- Job: a fixed pivot bracket under a floor robot's chassis. Two hold the links of the roller deck; two hold the sprung arm of the rear castors.
- Datum: underside of the 5 mm steel chassis plate, 169 mm above the floor.
- Both uses need two M6 shoulder screws, one straight above the other, 66 and 109 mm below the datum. Their 8 mm shoulders stand on the bracket's face.
- On the deck, each screw carries a link that runs forward. On the castor arm, the lower screw is the pivot and the upper one a stop.
- Worst load: the drive wheels hang over a dip and the castors carry 466 N, 155 mm behind the pivot. The spring takes 156 N at 135 mm. The rest puts about 600 N fore and aft on each screw of a bracket, in opposite directions.
- Keep 40 mm clear of the floor.
- 8,000 a year.

Both jobs ask for the same two screws 43 mm apart, so one plate serves all four places and only one blank is cut.

It is 4 mm S235, laser-cut, welded on edge to the chassis and powder coated with it. At 8,000 a year a flat blank needs no press tool.

The opposed forces make a couple of 600 × 43 = 26 N m, which the plate must carry up to the weld. It therefore widens from 26 mm at the foot to 43 mm at the chassis. At the upper hole it is about 34 mm wide, and with the hole taken off, the stress there is about 36 MPa.

Both holes are 6.4 mm, as plain 6 mm is too tight. An M6 thread measures up to 5.97 mm, and 0.06 to 0.1 mm of powder on the wall would close a 6 mm hole to 5.8 to 5.9 mm. A 6.4 mm hole keeps at least 6.2 mm open. The screw's thread passes through, its shoulder seats on the face, and a nut closes it from behind. Below the lower hole 8.8 mm of metal remains, and the free corners are rounded to 8 mm.

CAD program (CadQuery, mm):

```python
"""Link hanger. z = 0 is the floor, so the chassis's underside lies at z = 169; +y is forward."""

import math
import cadquery as cq

CHASSIS_Z = 174
CHASSIS_T = 5
CHASSIS_UNDER = CHASSIS_Z - CHASSIS_T
BRACKET_T = 4
PIVOT_HOLE = 6.4  # an M6 thread still passes once the wall is powder coated
DECK_LIFT = 30
LINK_LENGTH = 120
LINK_Y = -36
LINK_Z = (45, 88)
LINK_ANGLE = math.degrees(math.asin(DECK_LIFT / 2 / LINK_LENGTH))
HANGER_Y, HANGER_Z = LINK_Y - LINK_LENGTH * math.cos(math.radians(LINK_ANGLE)), [z + DECK_LIFT / 2 for z in LINK_Z]

pivots = [(HANGER_Y, z) for z in HANGER_Z]
hanger = (
    cq.Workplane("YZ")
    .polyline([
        (HANGER_Y - 13, pivots[0][1] - 12),
        (HANGER_Y + 13, pivots[0][1] - 12),
        (HANGER_Y + 28, CHASSIS_UNDER),
        (HANGER_Y - 15, CHASSIS_UNDER),
    ])
    .close()
    .extrude(BRACKET_T / 2, both=True)
    .edges("|X and <Z")
    .fillet(8)
)
holes = cq.Workplane("YZ").pushPoints(pivots).circle(PIVOT_HOLE / 2).extrude(BRACKET_T, both=True)

result = hanger.cut(holes)
```
